A thin steel tube, 17.9 mm outside and 17 mm bore, leads cables through a robot joint and stands free inside a reducer's spinning 19 mm bore. This part holds one end of it. The reducer's output face is the datum, and the tube's far end lies 86 mm behind it. The spinning shaft, 24 mm in diameter, stands 1 mm out of that face. In front, the aluminium forearm has a recess of 34.2 mm diameter from 0 to 3 mm, then a 30 mm bore to 8 mm, with open room beyond. A 30 × 2 mm O-ring on the output face must be squeezed about 20%. The cables twist 170° either way across the edge in the forearm. The yearly need is 1,000.

The tube has only 0.55 mm of air round it, so its far end must not wander. In a socket 10.4 mm long, 0.05 mm of slack would let that end move about 0.4 mm. I therefore bore the socket 0.03 mm under the tube's size and press it on.

The 30 mm seat is 0.05 mm over size and pressed into the forearm. A 34 mm flange, 1.4 mm thick, stops against the recess's floor. Its other face then stands 1.6 mm from the output face, which squeezes the 2 mm O-ring by 20% and leaves 0.6 mm to the end of the spinning shaft.

The head runs on to 14 mm, into the open room, to give the socket its length. There the bore narrows to the tube's 17 mm, so the tube's edge is hidden, and opens with a 1.5 mm radius for the cables. It is turned from stainless 304 bar, which needs no coating on its press fits.

CAD program (build123d, mm):

```python
"""Tube head."""

import math
from typing import NamedTuple
from build123d import *

THREADS = {3: (0.5, 3.4, 5.5, 2.5), 4: (0.7, 4.5, 7, 3), 5: (0.8, 5.5, 8.5, 4), 8: (1.25, 9, 13, 6), 12: (1,), 16: (1.5,)}
GLAND_ANGLE, GLAND_EDGE = 20, 0.2  # the lead-in of ISO 3601-2 in the castings, and the radius of its edges
RAMP_ANGLE = 30
LEAD = 0.5
TUBES = {1: (27, 23.5, 46, 50, 72), 4: (17.9, 17, 30, 34, 86)}  # outside, bore, head, flange, length past the output face
TUBE_FLANGE, TUBE_SOCKET, TUBE_PRESS, HEAD_FLARE = (1.6, 3), 12, 0.03, 1.5
Z = Vector(0, 0, 1)
FLOOR = Location()


def spot(frame, *point):
    return (frame * Pos(*point)).position


def way(frame, direction=Z):
    return spot(frame, direction) - frame.position


def polar(radius, angle):
    return radius * math.cos(math.radians(angle)), radius * math.sin(math.radians(angle))


def wrap(circles, inset=0):
    """The face inside the lines that run anticlockwise from circle to circle (x, y, radius)."""
    circles = [(Vector(x, y), r - inset) for x, y, r in circles]
    normals = [math.degrees(math.atan2((b - a).Y, (b - a).X) - math.acos((r - s) / (b - a).length)) for (a, r), (b, s) in zip(circles, circles[1:] + circles[:1])]
    arcs = []
    for (centre, r), start, end in zip(circles, normals[-1:] + normals, normals):
        turn = (end - start) % 360 if r > 0 else -((start - end) % 360)
        arcs.append([centre + polar(r, start + turn * part) for part in (0, 0.5, 1)])
    with BuildSketch() as sketch:
        with BuildLine():
            for arc, following in zip(arcs, arcs[1:] + arcs[:1]):
                ThreePointArc(*arc)
                Line(arc[2], following[0])
        make_face()
    return sketch.face()


def turned(*profile):
    """A closed profile of (radius, z) or (radius, z, corner radius), revolved about z."""
    with BuildPart() as part:
        with BuildSketch(Plane.XZ) as sketch:
            with BuildLine():
                Polyline(*[p[:2] for p in profile], close=True)
            make_face()
            for r, z, corner in (p for p in profile if len(p) == 3):
                fillet(sketch.vertices().sort_by_distance((r, z, 0))[0], corner)
        revolve(axis=Axis.Z)
    return part.part


def rod(d, start, end, frame=FLOOR):
    return frame * Solid.make_cylinder(d / 2, abs(end - start), Plane.XY.offset(min(start, end)))


def ramp_rise(length):
    return length * math.tan(math.radians(RAMP_ANGLE))


def gland_rise(length):
    return length * math.tan(math.radians(GLAND_ANGLE))


def machine(sides):
    """Cuts the features into the part that is being built."""
    for side in sides:
        for cut in side.cuts:
            mouth, depth = side.frame * Pos(0, 0, cut.top), cut.top - cut.floor
            if cut.how in ("face", "pocket", "slot"):
                outline = [(*p, cut.d / 2) for p in cut.at] if cut.how == "slot" else cut.at
                extrude(mouth * wrap(outline), amount=depth, dir=-way(mouth), mode=Mode.SUBTRACT)
                continue
            if cut.how == "lands":
                bed = Face(Wire.make_circle(500), [Pos(*p) * Wire.make_circle(cut.d / 2) for p in cut.at])
                extrude(mouth * bed, amount=depth, dir=-way(mouth), mode=Mode.SUBTRACT)
                continue
            r, inner = cut.d / 2, cut.island / 2
            profile = [(inner, 0), (inner, -depth), (r, -depth), (r, 0)]
            if cut.how == "seat" and cut.lead:
                profile[3:] = [(r, -LEAD), (r + LEAD, 0)]
            if cut.how == "gland":
                rim = r + gland_rise(cut.cone)
                profile = [*profile[1:3], (r, -cut.cone, GLAND_EDGE), (rim, 0, GLAND_EDGE), (rim + LEAD, 0), (rim + LEAD, LEAD), (0, LEAD)]
            if cut.how == "sink":
                del profile[2]
            if cut.how == "ramp":
                profile = [(r - ramp_rise(depth), 0), (r + ramp_rise(1), -depth - 1), (r + ramp_rise(1), 0)]
            if cut.how == "tap":  # the tap runs out of a through hole, and its drill goes further still
                pitch = THREADS[cut.d][0]
                tip, drilled = (depth + 2 * pitch, depth + 3.6 * pitch) if cut.through else (depth, depth + 2 * pitch)
                profile[1:3] = [(0, -drilled), (r - pitch / 2, -drilled), (r - pitch / 2, -tip), (r, -tip)]
            hole = turned(*profile)
            with Locations(*[mouth * Pos(*p) for p in cut.at]):
                add(hole, mode=Mode.SUBTRACT)


class Round(NamedTuple):
    """Steps (diameter, from, to) along z, outside and inside, and the features that the mill adds."""
    outside: list
    inside: list = []
    sides: list = []
    edge: float = 0.3
    flares: tuple = (0, 0)  # radii of the bore's two mouths
    ramp: float = 0  # length of the cone that leads on to the last outer step
    groove: tuple = ()  # for a circlip in the bore


def half_section(piece):
    start, end = piece.outside[0][1], piece.outside[-1][2]
    points = [(d / 2, z) for d, a, b in piece.outside for z in (a, b)] + [(d / 2, z) for d, a, b in (piece.inside or [(0, start, end)])[::-1] for z in (b, a)]
    mouths = {points[-1]: piece.flares[0], points[2 * len(piece.outside)]: piece.flares[1]}
    if piece.ramp:
        (d, z, _), k = piece.outside[-1], 2 * len(piece.outside) - 2
        points[k:k + 1] = [(d / 2 - ramp_rise(piece.ramp), z), (d / 2, z + piece.ramp)]
    with BuildSketch() as sketch:
        Polygon(*points, align=None)
        for before, p, after in zip(points[-1:] + points, points, points[1:] + points[:1]):
            corner, a, b = sketch.vertices().sort_by_distance((*p, 0))[0], Vector(p) - before, Vector(after) - p
            if mouths.get(p):
                fillet(corner, mouths[p])
            elif p[0] and a.cross(b).Z > 0 and not a.dot(b) and min(a.length, b.length) > 2.5 * piece.edge:
                chamfer(corner, piece.edge)
    return sketch.face()


def tube_head():
    """Pressed on tube 4 and into the forearm. Its socket is bored in a collet that grips its seat, so the tube's far end runs true within 0.2."""
    (outside, bore, head, flange, _), (under, over), end = TUBES[4], TUBE_FLANGE, TUBE_SOCKET + HEAD_FLARE + 0.5
    return Round([(flange, under, over), (head + 0.05, over, end)], [(outside - TUBE_PRESS, under, TUBE_SOCKET), (bore, TUBE_SOCKET, end)], flares=(0, HEAD_FLARE))


piece = tube_head()

with BuildPart() as part:
    revolve(Plane.XZ * half_section(piece), Axis.Z)
    if piece.groove:
        add(rod(*piece.groove), mode=Mode.SUBTRACT)
    machine(piece.sides)

result = part.part
```
